A cap is wanted for the left end of a switch's front, to hide the fastenings there. It must pull off for service and go back on. Take x from the first pole's middle, y from the switch's middle, and height forward from the deck's face.

- The deck ends at x = −43 and y = ±84. It has 5 mm holes, 10 deep, at x = −37, y = ±77; the lower one is 6 mm high.
- Tie rods with nuts and 10 mm washers stand 9 mm high at x = −36.5, y = ±52.
- The front cover's edge is at x = −24. From it a flange, 2.5 mm thick and 80 mm high, runs left to x = −41.7. Its two screw heads, at x = −36.5, y = ±32, reach a height of 6 mm.
- Two more heads, 8 mm wide and 3.5 high, lie at x = −26, y = ±76.

It sees only fingers and indoor air, −5 to 40 °C. Quantity: 3,000 a year.

Nothing loads this cap, so a thin shell does: PC-ABS V0, injection moulded, with 2 mm walls and 1° of draft. It is 170 mm high, 19.8 wide and 15 deep. It overhangs the deck by 1 mm on its three outer sides, which hides the deck's edge, and keeps 0.2 mm from the front cover. Inside it is 13 mm deep and clears the 9 mm rod ends.

Screws would show and would slow service. Instead, two pegs press into the deck's holes, 6 mm deep. Each has four small crush ribs, 5.3 mm across, for the 5 mm hole. The ribs give way, so the fit does not hang on the exact size of two mouldings. The pegs have a 3 mm bore, which keeps their walls thin and avoids sink marks.

The wall beside the front cover has a window 81 mm long and 2.7 mm high for the flange. Two notches, 4 mm high, let it pass the screw heads at x = −26.

CAD program (build123d, mm):

```python
"""Left end cap."""

from math import cos, radians, sin, tan
from build123d import *

DRAFT = 0.6
SHUT_OFF = 3  # draft of a window that breaks a moulded wall
PLAY = 0.2  # a side, on moulded faces
CRUSH, CRUSH_RIB = 0.15, 0.8  # a side: the interference of a crush rib; a rib's width
ROOT = 0.4
DECK_LEFT = -43
DECK_RIGHT = 245
WALL = 3.5
LID_SCREW_Y = 76
HEAD_NOTCH = 4
HEAD_NOTCH_Y = (LID_SCREW_Y - 4.4, LID_SCREW_Y + 4.4)
SUPPORT_WIDTH = 20
SUPPORT_X = (DECK_LEFT, DECK_RIGHT - SUPPORT_WIDTH)
PEG = 5
PEG_INSET = 6
PEG_Y = 77
PEG_X = [*[x + PEG_INSET for x in SUPPORT_X], DECK_RIGHT - PEG_INSET]
COVER_LEFT = -24
COVER_WALL = 2.5
COVER_FLANGE = 40
CAP_LEFT = -44
CAP_HALF = 85
CAP_DEPTH = 15
CAP_DRAFT = 1
CAP_WALL, CAP_PEG = 2, 6


def polar(radius, angle, centre=(0, 0)):
    return (centre[0] + radius * cos(radians(angle)), centre[1] + radius * sin(radians(angle)))


def outline(corners, plane=Plane.XY):
    """A sketch through corners (x, y), or (x, y, radius) where they are rounded."""
    if sum(a[0] * b[1] - b[0] * a[1] for a, b in zip(corners, corners[1:] + corners[:1])) < 0:
        corners = corners[::-1]
    turns = []
    for before, corner, after in zip(corners[-1:] + corners, corners, corners[1:] + corners[:1]):
        point, radius = Vector(corner[:2]), sum(corner[2:])
        back, on = (Vector(before[:2]) - point).normalized(), (Vector(after[:2]) - point).normalized()
        half = radians(back.get_angle(on)) / 2
        crown = point + (back + on).normalized() * (radius / sin(half) - radius) if radius else point
        turns.append([point + back * radius / tan(half), crown, point + on * radius / tan(half)] if radius else [point])
    edges = []
    for turn, following in zip(turns, turns[1:] + turns[:1]):
        if len(turn) > 1:
            edges.append(Edge.make_three_point_arc(*turn))
        if (following[0] - turn[-1]).length > 1e-6:
            edges.append(Edge.make_line(turn[-1], following[0]))
    with BuildSketch(plane) as sketch:
        add(Face(Wire(edges)))
    return sketch.sketch


def oblong(x0, x1, y0, y1, radius=0):
    return [(x0, y0, radius), (x1, y0, radius), (x1, y1, radius), (x0, y1, radius)]


def centred(width, height, radius=0, at=(0, 0)):
    return oblong(at[0] - width / 2, at[0] + width / 2, at[1] - height / 2, at[1] + height / 2, radius)


def pad(corners, start, end, spots=((0, 0),), twin=False, draft=DRAFT, mode=Mode.ADD):
    """A moulded block that narrows from start to end; twin repeats it below the middle."""
    block = extrude(outline(corners), amount=abs(end - start), taper=draft, mode=Mode.PRIVATE)
    if end < start:
        block = block.mirror(Plane.XY)
    with Locations(*[(x, y, start) for x, y in spots]):
        add([block, block.mirror(Plane.XZ)] if twin else block, mode=mode)


def pocket(corners, start, end, spots=((0, 0),), twin=False, draft=DRAFT):
    pad(corners, start, end, spots, twin, draft, Mode.SUBTRACT)


def boss(diameter, start, end, spots=((0, 0),), plane=Plane.XY, draft=0, mode=Mode.ADD):
    """Round bodies along the plane's normal, which narrow from start to end by the draft."""
    length = abs(end - start)
    places = [plane.location * Pos(x, y, (start + end) / 2) * Rot(180 * (end < start), 0, 0) for x, y in spots]
    with Locations(*places):
        if draft:
            Cone(diameter / 2, diameter / 2 - length * tan(radians(draft)), length, mode=mode)
        else:
            Cylinder(diameter / 2, length, mode=mode)


def bore(diameter, start, end, spots=((0, 0),), plane=Plane.XY, draft=0):
    boss(diameter, start, end, spots, plane, draft, Mode.SUBTRACT)


def at_level(shapes, level):
    return shapes.filter_by_position(Axis.Z, level - 0.01, level + 0.01)


def crush_ribs(spots, start, end):
    """Round ribs along Z, with a lead-in at their end."""
    lead = 1 if end > start else -1
    boss(CRUSH_RIB, start, end - lead, spots)
    boss(CRUSH_RIB, end - lead, end, spots, draft=15)


def head_notches():
    pocket(oblong(COVER_LEFT - WALL, COVER_LEFT + WALL, *HEAD_NOTCH_Y), 0, HEAD_NOTCH, twin=True, draft=SHUT_OFF)


def cap_body(left, right, depth):
    pad(oblong(left, right, -CAP_HALF, CAP_HALF, 1.5), 0, depth, draft=CAP_DRAFT)


left = CAP_LEFT
right = COVER_LEFT - PLAY
inner = COVER_LEFT
peg_x = PEG_X[0]

pegs = [(peg_x, s * PEG_Y) for s in (1, -1)]
with BuildPart() as part:
    cap_body(left, right, CAP_DEPTH)
    fillet(at_level(part.edges(), CAP_DEPTH), 1)
    # Hollow behind, with a window for the cover's flange and two hollow pegs with crush ribs
    pocket(oblong(left + CAP_WALL, right - CAP_WALL, CAP_WALL - CAP_HALF, CAP_HALF - CAP_WALL, 0.8), 0, CAP_DEPTH - CAP_WALL, draft=CAP_DRAFT)
    pocket(centred(2 * CAP_WALL + 2, 2 * COVER_FLANGE + 1, at=(inner, 0)), 0, COVER_WALL + PLAY, draft=SHUT_OFF)
    if inner == COVER_LEFT:
        head_notches()
    boss(PEG + PLAY, CAP_DEPTH - CAP_WALL, -CAP_PEG, pegs, draft=DRAFT)
    fillet(at_level(part.edges(), CAP_DEPTH - CAP_WALL), ROOT)
    crush_ribs([polar((PEG - CRUSH_RIB) / 2 + CRUSH, turn, peg) for peg in pegs for turn in (0, 90, 180, 270)], CAP_DEPTH - CAP_WALL, 1 - CAP_PEG)
    bore(3, -CAP_PEG, CAP_DEPTH - CAP_WALL, pegs, draft=DRAFT)

result = part.part
```
